This is the floor of a quadcopter's electronics bay, and a 1.55 kg battery and a 1 kg payload hang from it. From its centre, in mm with x toward the tail, it takes: four arm joints at (±101, ±59), turned 53° from x, each with four M3 screws on 34 × 22 and two 2.3 pegs 34 apart; wall tabs 21 × 1.5 at (±67.5, ±79.5), (±119, ±41) and (119, 0); a circuit board on a 45 square of M3; a sensor with M3 at (55, ±18); 6.35 aerial sockets at (±76, 72.5); payload threads M3 at (±70, ±45); two 20 wide battery straps, rising 70 apart; and four 56 × 25 speed controllers at (±34, ±57), cooled from below. The hanging load reaches 55 N in a full climb, and each arm joint pushes or pulls 130 N in the floor's plane. Use is dry and outdoors; 1,000 are needed a year.

Nearly everything here is a hole in a flat piece, so I rout it from 2 mm phenolic laminate: light, insulating under the electronics, and free of tooling cost. The 130 N from an arm joint bears on four screws, 130/(4 × 3 × 2) = 5.4 MPa, which the sheet carries easily. The sag under the hanging 55 N is still to be tested.

The wall slots are 23 × 1.7 mm with round ends. Their straight part is 21.3 mm, so a square-ended 21 mm tab drops in. Strap slots are 34 mm long, which lets the front 20 mm strap shift 14 mm along the battery; the rear one has only about 1.5 mm, since it crosses the floor beside the circuit board's 6 mm wide spacers. Payload threads are broaching nuts pressed into 4.2 mm holes from above, so the load pulls their flanges onto the plate. A 19 mm port under each controller lets air reach its underside, and small holes beside it take a cable tie. One 40 mm and two 28 mm openings along the middle save about 7 g.

The part in CadQuery (millimetres):

```python
"""Bottom plate."""

import math

import cadquery as cq

M3_CLEAR = 3.2
BOTTOM_T = 2
PLATE_X, PLATE_Y, CORNER_X, CORNER_Y = 124, 83, 102.5, 67
EDGE_R = 2
SILL_HALF, SILL_OUT = 18, 9
TIE_D = 2.5
SLOT_W = 3
MIDDLE_PORT_D = 40
END_PORT_X, END_PORT_D = 53, 28
AIR_PORT_X, AIR_PORT_Y, AIR_PORT_D = 43, 57, 19
PAYLOAD_X, PAYLOAD_Y, PRESS_NUT_HOLE = 70, 45, 4.2  # four M3 on 140 x 90: a payload's pillars stand on them, astride the battery
STRAP_SLOT_X, STRAP_SLOT_Y, STRAP_SLOT_L = (-59, 30), 35, 34
TAB_SLOT_L, TAB_SLOT_W = 23, 1.7
SIDE_Y = 79.5
SIDE_TAB = 67.5
END_X = 119
END_TAB = 41
HEADING = 53
ROOT_X = 101
ROOT_Y = 59
CLAMP_SCREW_Y = 11
ROOT_SCREW_X = 17
BOARD_PITCH = 45
ESC = (56, 25, 11)
ESC_TIE_X = 28
TIE_T = 1
SENSOR_X = 55
SENSOR_SCREW_Y = 18
AERIAL_X = 76
AERIAL_Y = 72.5
SMA_HOLE_D = 6.5
CORNERS = [(-1, -1), (-1, 1), (1, 1), (1, -1)]
ROOT_PLANS = [
    cq.Location((sx * ROOT_X, sy * ROOT_Y, 0), (0, 0, 1), sy * (90 - sx * (90 - HEADING))) for sx, sy in CORNERS
]


def four(x, y):
    return [(x, y), (-x, y), (-x, -y), (x, -y)]


def halved(points):
    """The whole outline from its half at +x, anticlockwise."""
    return [*reversed(points), *((-x, y) for x, y in points)]


def at_roots(points):
    """The points of one arm joint, placed at all four."""
    return [(plan * cq.Location((x, y, 0))).toTuple()[0] for plan in ROOT_PLANS for x, y in points]


sill_tip = (SILL_HALF - SILL_OUT / math.tan(math.radians(80)), PLATE_Y + SILL_OUT)
upper = [sill_tip, (SILL_HALF, PLATE_Y), (CORNER_X, PLATE_Y), (PLATE_X, CORNER_Y)]
outline = halved([*upper, *((x, -y) for x, y in reversed(upper))])

# The outline with its lugs, the arm joints' screw and peg holes, and the slots for the walls' paired tabs.
plate = (
    cq.Workplane("XY")
    .polyline(outline)
    .close()
    .extrude(BOTTOM_T)
    .edges("|Z")
    .fillet(EDGE_R)
    .faces(">Z")
    .workplane(origin=(0, 0, 0))
    .pushPoints(at_roots(four(ROOT_SCREW_X, CLAMP_SCREW_Y)))
    .circle(M3_CLEAR / 2)
    .cutThruAll()
    .pushPoints(at_roots([(ROOT_SCREW_X, 0), (-ROOT_SCREW_X, 0)]))
    .circle(TIE_D / 2)
    .cutThruAll()
    .pushPoints(four(SIDE_TAB, SIDE_Y))
    .slot2D(TAB_SLOT_L, TAB_SLOT_W)
    .cutThruAll()
    .pushPoints(four(END_X, END_TAB))
    .slot2D(TAB_SLOT_L, TAB_SLOT_W, 90)
    .cutThruAll()
)

top = cq.Workplane("XY", origin=(0, 0, BOTTOM_T))
plate = (
    top.add(plate)
    .pushPoints([(0, 0)])
    .circle(MIDDLE_PORT_D / 2)
    .cutThruAll()
    .pushPoints([(END_PORT_X, 0), (-END_PORT_X, 0)])
    .circle(END_PORT_D / 2)
    .cutThruAll()
    .pushPoints(four(AIR_PORT_X, AIR_PORT_Y))
    .circle(AIR_PORT_D / 2)
    .cutThruAll()
    # for the controllers' ties
    .pushPoints([(x, y + side * (ESC[1] + TIE_T) / 2) for x, y in four(ESC_TIE_X, AIR_PORT_Y) for side in (-1, 1)])
    .circle(M3_CLEAR / 2)
    .cutThruAll()
    # for the power sensor
    .pushPoints([(SENSOR_X, SENSOR_SCREW_Y), (SENSOR_X, -SENSOR_SCREW_Y)])
    .circle(M3_CLEAR / 2)
    .cutThruAll()
    # for the SMA sockets
    .pushPoints([(AERIAL_X, AERIAL_Y), (-AERIAL_X, AERIAL_Y)])
    .circle(SMA_HOLE_D / 2)
    .cutThruAll()
    .pushPoints(four(PAYLOAD_X, PAYLOAD_Y))
    .circle(PRESS_NUT_HOLE / 2)
    .cutThruAll()
    .pushPoints([(x, side * STRAP_SLOT_Y) for x in STRAP_SLOT_X for side in (1, -1)])
    .slot2D(STRAP_SLOT_L, SLOT_W)
    .cutThruAll()
    # the 45 mm board pattern
    .rarray(BOARD_PITCH, BOARD_PITCH, 2, 2)
    .circle(M3_CLEAR / 2)
    .cutThruAll()
    # for the rear wall's middle tab
    .pushPoints([(END_X, 0)])
    .slot2D(TAB_SLOT_L, TAB_SLOT_W, 90)
    .cutThruAll()
)

result = plate
```
